This is the upper shell of a small survey catamaran used in sun and salt spray. We need three a year. Datum: x starboard, y forward of the transom, z up from the joint with the lower shell.

The lower shell's rim has a 2 mm flange outside an outline 128 mm wide at the transom and 200 amidships, with bows 76 mm apart at y 662 and 87 at their tips, where the flange runs out to y 729. A flush hatch, 278 mm long, 155 wide aft and 164 forward, with 10 mm corners, starts at y 114 and rests on a frame bonded under this skin.

Other neighbours:
- cable glands, M8, at x ±57, y 441
- an antenna, M6, at x 0, y 61
- two 5 mm water tubes through the transom at x ±30, z 5.4, running in to x ±33.3, y 134, z -11
- a plate 22 mm wide, underside at z 6, reaching y 10, on three M2.5 screws at x -7.5, 0 and 7.5, y 6; it carries a blade struck with 10 N, and its screws go into a knee that stands on the lower shell
- a mast foot 38 mm across at y 545, over a post 36 mm across that stands on the lower shell and takes the knocks

A large, light, curved skin at three a year points to formed sheet. I take ASA for its resistance to sun, drawn into a hollow tool and trimmed on a router. The model's 1.3 mm wall is meant after forming: amidships the draw stretches 200 mm of sheet to about 242, so the sheet starts at 1.5 mm and ends near 1.25. The narrow bows thin more: at y 700 each is 23 mm wide and about 40 round its section, which leaves some 0.9 mm. Glass cloth in epoxy, 0.4 mm thick, must make that up inside them, forward of y 640, before the shells are joined.

The deck is crowned by a tenth of its height, 3.4 mm amidships, so that spray runs off. Its sides round down to a 2 mm flange that matches the lower shell's and is faced to 0.9 mm for an even glue line.

At the transom the deck is 12 mm high, but the plate must sit at z 6. A flat-floored channel, 25 mm wide, takes the 22 mm plate, and its banks ease into the deck. The blade's load goes on through the three screws, since this skin is too thin to hold a thread.

The hatch opening is 0.5 mm larger than the hatch all round. The gland and antenna holes are drilled square to the local surface, so their seals lie flat, and the outlet holes follow the tubes.

The model, in build123d:

```python
"""Deck."""

import functools
import math
from build123d import *

WALL = 1.3
LIP, LIP_T = 2, 1  # the bonding flange round the seam, faced to its thickness after forming
BOND = 0.09
LENGTH, TIP_Y, WING_Y = 720, 729, 662  # sponson, its point, leading edge of the deck between the sponsons
LINES = [  # y, half beam, deck height, keel depth
    (-6, 59, 11, 48), (0, 64, 12, 48), (18, 77, 14, 48), (38, 87, 16, 48), (62, 94, 19, 48), (100, 98.5, 23.5, 48),
    (160, 100, 29.5, 48), (250, 100, 34, 48), (330, 99, 34, 48), (400, 97.5, 31, 47), (490, 94.5, 27, 42),
    (585, 89.5, 21.5, 32), (635, 85, 18.5, 24), (670, 77, 16, 17), (700, 65, 13, 11), (LENGTH, 54, 10, 7)]
SHOULDER, CROWN = (6, 0.33), 0.1  # the deck's rounded side is so wide, and so much of its height more; its camber as a part of its height
TUNNEL_HALF, TIP_HALF = 38, 44
RAKE = 0.08  # of the transom
NOTCH_HALF, NOTCH_Z, NOTCH_Y, NOTCH_END, NOTCH_BANK = 12.5, 6, 12, 52, 14  # the channel in the aft deck for the transom fitting
HATCH_Y, HATCH_HALF, HATCH_R, HATCH_GAP = (114, 392), (77.5, 82), 10, 0.5
GLAND_AT = (57, 441)
GLAND_D = 8
ANTENNA_Y = 61
ANTENNA_D = 6
KNEE_SCREWS, FITTING_SCREWS = ([(x, y) for x in (-7.5, 0, 7.5)] for y in (6, -4.8))
FITTING_HOLE = 2.9  # for M2.5
WATER_TUBE_D = 5
OUTLET_AT = (30, 5.4)
OUTLET_MOUTH = (33.3, 134, -11)
SIDES = (-1, 1)


def tan(degrees):
    return math.tan(math.radians(degrees))


def faired(rows, y):
    """The row at y, on a curve that passes through the given rows and never overshoots them."""
    rates = [[(v - u) / (b[0] - a[0]) for u, v in zip(a, b)] for a, b in zip(rows, rows[1:])]
    slopes = [rates[0], *([2 * p * q / (p + q) if p * q > 0 else 0 for p, q in zip(a, b)] for a, b in zip(rates, rates[1:])), rates[-1]]
    k = max([0] + [i for i, r in enumerate(rows[:-1]) if r[0] <= y])
    h = rows[k + 1][0] - rows[k][0]
    t = (y - rows[k][0]) / h
    return [(1 + 2 * t) * (1 - t) ** 2 * a + t * (1 - t) ** 2 * h * p + t * t * (3 - 2 * t) * b + t * t * (t - 1) * h * q
            for a, b, p, q in zip(rows[k], rows[k + 1], slopes[k], slopes[k + 1])]


def lines_at(y, inset=0):
    """Half beam, deck height and keel depth at y, of the skin or of a surface that lies inset under it."""
    here, ahead = faired(LINES, y), faired(LINES, y + 1)
    return [a - inset * math.hypot(1, b - a) for a, b in zip(here[1:], ahead[1:])]


def stations(first, last, count):
    return [first + (last - first) * k / count for k in range(count + 1)]


def shoulder_at(y):
    return SHOULDER[0] + SHOULDER[1] * lines_at(y)[1]


def deck_z(x, y):
    half, high, _ = lines_at(y)
    return high * (1 - CROWN * (x / (half - shoulder_at(y))) ** 2)


def on_deck(x, y):
    """The plane that touches the deck at x, y."""
    across, along = Vector(1, 0, deck_z(x + 0.5, y) - deck_z(x - 0.5, y)), Vector(0, 1, deck_z(x, y + 0.5) - deck_z(x, y - 0.5))
    return Plane((x, y, deck_z(x, y)), across, across.cross(along))


def outlet_plane(side):
    """Where a water outlet passes the transom: z aft along it, x across the boat and outboard."""
    (x, z), inner = OUTLET_AT, Vector(side * OUTLET_MOUTH[0], *OUTLET_MOUTH[1:])
    outer = Vector(side * x, z * RAKE, z)
    return Plane(outer, (outer - inner).cross(Vector(0, 0, -side)), outer - inner)


def closed(side, middle):
    """A section from the edges of its starboard side and the one across the middle."""
    edges = [*side, *middle, *(edge.mirror(Plane.YZ) for edge in side[::-1])]
    foot = side[0] @ 0
    return Wire([*edges, Edge.make_line((-foot.X, foot.Y, foot.Z), foot)])


def deck_section(y, inset):
    half, high, _ = lines_at(y, inset)
    sag, edge = CROWN * lines_at(y)[1], half - shoulder_at(y) + inset
    foot, knee = Vector(half, y, 0), Vector(edge, y, high - sag)
    down, out = Vector(0.12, 0, -1), Vector(1, 0, -2 * sag / edge)
    shoulder = Edge.make_bezier(foot + down * 3, foot - down * (0.55 * knee.Z), knee + out * (0.62 * (half - edge)), knee)
    return closed([shoulder], [Edge.make_bezier(knee, (0, y, high + sag), (-edge, y, knee.Z))])


def notch_section(y, inset):
    """A flat floor between two banks that ease into the deck; forward, the floor rises until it is gone."""
    half = NOTCH_HALF + 0.5 * inset
    brim = deck_z(half + NOTCH_BANK, y) + 0.5 - inset
    fade = max(0, y - NOTCH_Y) / (NOTCH_END - NOTCH_Y)
    floor = NOTCH_Z - inset + (brim + inset - 0.1 - NOTCH_Z) * fade * fade * (3 - 2 * fade)
    bank = Edge.make_bezier((half + NOTCH_BANK, y, brim), (half + 0.35 * NOTCH_BANK, y, brim - 0.2 * (brim - floor)), (half + 0.35 * NOTCH_BANK, y, floor), (half, y, floor))
    return closed([Edge.make_line((half + NOTCH_BANK, y, 30), bank @ 0), bank], [Edge.make_line(bank @ 1, (-half, y, floor))])


@functools.cache
def lofted(section, inset):
    return Solid.make_loft([section(y, inset) for y in stations(LINES[0][0], LENGTH - inset, 44)])


def athwart(points, radii=()):
    """A side profile (y, z) with rounded knuckles, carried right across the boat."""
    with BuildPart() as block:
        with BuildSketch(Plane.YZ) as side:
            Polygon(*points, align=None)
            for point, radius in zip(points, radii):
                if radius:
                    fillet(side.vertices().sort_by_distance((*point, 0))[0], radius)
        extrude(amount=130, both=True)
    return block.part


def column(sketch):
    """A plan outline carried up through the boat."""
    return Solid.extrude(sketch.face().moved(Pos(0, 0, -60)), (0, 0, 140))


def ridges(solid, where):
    """The solid's sharp outside edges whose middle lies where asked."""
    sides, found = {}, []
    for face in solid.faces():
        for edge in face.edges():
            sides.setdefault(edge, []).append(face)
    for edge, faces in sides.items():
        if where(p := edge @ 0.5):
            a, b = faces[0].normal_at(p), faces[-1].normal_at(p)
            if a.get_angle(b) > 55 and not solid.is_inside(p + (a - b) * 0.1):
                found.append(edge)
    return found


def fork(way, inset):
    """The gap between the sponsons, which widens away from the seam: way is 1 above it and -1 below."""
    lean, first = (tan(9), 540) if way > 0 else (tan(3), -20)
    rows = [(-20, TUNNEL_HALF), (560, TUNNEL_HALF), (640, TUNNEL_HALF), (TIP_Y + 16, TIP_HALF + 2)]
    return Solid.make_loft([Wire.make_polygon([(s * (faired(rows, y)[1] + inset + lean * z), y, way * z) for s, z in ((1, -8), (1, 70), (-1, 70), (-1, -8))])
                            for y in stations(first, TIP_Y + 12, 20)])


def ends(way, inset):
    """What the raked transom and stems take off a loft."""
    return [athwart([(inset - 5 * RAKE, -5 * way), (inset + 70 * RAKE, 70 * way), (-20, 70 * way), (-20, -5 * way)]),
            athwart([(LENGTH + 1 - 1.1 * inset, -5 * way), (LENGTH - 11 - 1.1 * inset, 25 * way), (750, 25 * way), (750, -5 * way)])]


@functools.cache
def deck_body(w):
    """The deck as a solid, or with w the room under it."""
    top = (athwart([(556, 24.6 - w), (WING_Y - 3 - w, 10.5 - w), (WING_Y + 1 - w, -6), (730, -6), (730, 60), (556, 60)], (0, 8 - w)) & fork(1, w)).solid()
    scoop = top.fillet(2 + w, ridges(top, lambda p: abs(p.X) > 30 and 560 < p.Y < WING_Y + 2 and p.Z < 30))
    notch = Solid.make_loft([notch_section(y, w) for y in stations(-8, NOTCH_END, 15)])
    body = (lofted(deck_section, w) - scoop - notch - ends(1, w)).solid()
    return body.fillet(2.6 - w, ridges(body, lambda p: p.Y < 10 and p.Z > 0))


def plan_outline(grow):
    with BuildSketch() as plan:
        with BuildLine():
            places = (-grow, 8, 18, 38, 62, 100, *stations(160, 560, 5), 600, 635, 670, 700, LENGTH - 4)
            side = Spline(*[(lines_at(y, -grow)[0], y) for y in places], (TIP_HALF + grow + 0.5, TIP_Y + grow - LIP))
            Polyline(side @ 1, (TIP_HALF - grow + 1.5, TIP_Y + grow - LIP), (TUNNEL_HALF - grow, WING_Y + grow), (0, WING_Y + grow), (0, -grow), side @ 0)
        make_face()
        fillet(plan.vertices().sort_by_distance((TUNNEL_HALF, WING_Y, 0))[0], 5.5)
        mirror(about=Plane.YZ)
    return plan.sketch


def hatch_corners(grow):
    (aft, fore), (a, f) = HATCH_Y, HATCH_HALF
    return [(a + grow, aft - grow), (f + grow, fore + grow), (-f - grow, fore + grow), (-a - grow, aft - grow)]


def hatch_outline(grow=0):
    with BuildSketch() as outline:
        Polygon(*hatch_corners(grow), align=None)
        fillet(outline.vertices(), max(HATCH_R + grow, 5))
    return outline.sketch


def bore(plane, d, depth):
    """A drilling square to a plane, as deep on each side of it."""
    return Solid.make_cylinder(d / 2, 2 * depth, plane.offset(-depth))


def deck_holes():
    """Plane and diameter of each hole in the deck."""
    return [*((on_deck(side * GLAND_AT[0], GLAND_AT[1]), GLAND_D + 0.2) for side in SIDES), (on_deck(0, ANTENNA_Y), ANTENNA_D + 0.2),
            *((outlet_plane(side), WATER_TUBE_D + 0.05) for side in SIDES), *((Plane((x, y, NOTCH_Z)), FITTING_HOLE) for x, y in KNEE_SCREWS)]


with BuildPart() as deck:
    add(deck_body(0))
    split(bisect_by=Plane.XY.offset(BOND))
    extrude(Pos(0, 0, BOND) * plan_outline(LIP), LIP_T - BOND, dir=(0, 0, 1))
    add(deck_body(WALL), mode=Mode.SUBTRACT)
    add(column(hatch_outline(HATCH_GAP)), mode=Mode.SUBTRACT)
    add([bore(plane, d, 3) for plane, d in deck_holes()], mode=Mode.SUBTRACT)

result = deck.part
```
